In the middle of a motion platform's base, a circuit board in a steel box must sit above the floor, with its cables led up to it. Design the support. Heights count from the floor's upper face, distances from the platform's centre.

- The box is 142 × 134 mm, centred on the platform, with its underside at 153 mm. Its lid reaches 78 mm out. With contents it weighs up to 1.5 kg.
- Four M3 studs come down through the box at ±53 × ±57 mm and stand 4.5 mm out of it.
- The floor offers two M4 threads, 104 mm out and 44 mm apart.
- Three 5 mm cables rise side by side on that same side and enter the box there. They must be held at two heights and must not chafe.
- Motors end 137 mm from the centre all round.
- One per platform, 60 a year.

The floor threads lie 104 mm out and the box sits over the centre, so the support is a Z: foot outward, upright, table inward. It is one piece of 3 mm S235, laser-cut with two folds. The foot's screws stay outside the lid's edge at 78 mm, where a driver reaches them from above.

The upright is 70 mm wide, of which its slots leave 62. With the box's weight 84 mm away it bends there at 1.5 × 9.81 × 84 / 93 mm³ = 13 MPa.

The table is 128 mm across and carries all four studs. They screw straight into M3 threads in the sheet, six turns in 3 mm, so no nuts are needed under the box.

The cables lie on the upright's outer face. Pairs of 4 × 6 mm slots at 75 and 125 mm stand just beside the 15 mm bundle, so a tie draws it flat. The folded piece is deburred before it is powder-coated, which takes the sharpness off every edge that a cable may touch.

The part in CadQuery (millimetres):

```python
"""Cable ladder. A Z that stands on the floor and holds the board's box over the platform's centre; origin on the floor under the upright's back, 84 mm out from that centre, with x outward and z up."""

import math
import cadquery as cq

HANDS = (-1, 1)
THIN = 3
CLEAR = {3: 3.4, 4: 4.5, 5: 5.5, 6: 6.6, 8: 9, 10: 11}
LADDER_D, LADDER_FOOT, LADDER_HALF, LADDER_HEIGHT = 84, 32, 35, 153
LADDER_SCREWS = [(20, -22), (20, 22)]
LOOM_D = 5  # three cables side by side
TIE_HEIGHTS = (75, 125)
TIE_SLOT = (4, 6)
BOARD = (116, 124, 1.6)
BOARD_SCREWS = [(x, y) for x in (-53, 53) for y in (-57, 57)]


def both_y(half):
    return list(half) + [(x, -y) for x, y in reversed(half)]


root = 2 * THIN
top = LADDER_HEIGHT - root
middle, half = LADDER_D - THIN, BOARD[1] / 2 + 2
inner, outer = THIN * math.sqrt(0.5), root * math.sqrt(0.5)

# Foot
foot = (
    cq.Workplane("XY", origin=(root, 0, 0))
    .box(LADDER_FOOT - root, 2 * LADDER_HALF, THIN, centered=(False, True, False))
    .edges("|Z and >X")
    .fillet(4)
    .faces(">Z")
    .workplane(origin=(0, 0, 0))
    .pushPoints(LADDER_SCREWS)
    .hole(CLEAR[4])
)

# Upright with its two bends
upright = (
    cq.Workplane("XZ")
    .moveTo(root, 0)
    .threePointArc((root - outer, root - outer), (0, root))
    .lineTo(0, top)
    .threePointArc((-THIN + inner, top + inner), (-THIN, top + THIN))
    .lineTo(-THIN, LADDER_HEIGHT)
    .threePointArc((-THIN + outer, top + outer), (THIN, top))
    .lineTo(THIN, root)
    .threePointArc((root - inner, root - inner), (root, THIN))
    .close()
    .extrude(LADDER_HALF, both=True)
)
slots = (
    cq.Workplane("YZ")
    .pushPoints([(s * (3 * LOOM_D + TIE_SLOT[0]) / 2, z) for s in HANDS for z in TIE_HEIGHTS])
    .rect(*TIE_SLOT)
    .extrude(THIN)
)

# Plate under the board, drawn from the platform's centre
plate = (
    cq.Workplane("XY", origin=(-LADDER_D, 0, LADDER_HEIGHT - THIN))
    .polyline(
        both_y(
            [
                (middle, LADDER_HALF),
                (middle - 12, LADDER_HALF),
                (BOARD[0] / 2 + 2, half),
                (-BOARD[0] / 2 - 2, half),
            ]
        )
    )
    .close()
    .extrude(THIN)
    .edges("|Z and (not >X)")
    .fillet(4)
    .faces(">Z")
    .workplane(origin=(-LADDER_D, 0, 0))
    .pushPoints(BOARD_SCREWS)
    .hole(3)
)

result = upright.cut(slots).union(foot).union(plate)
```
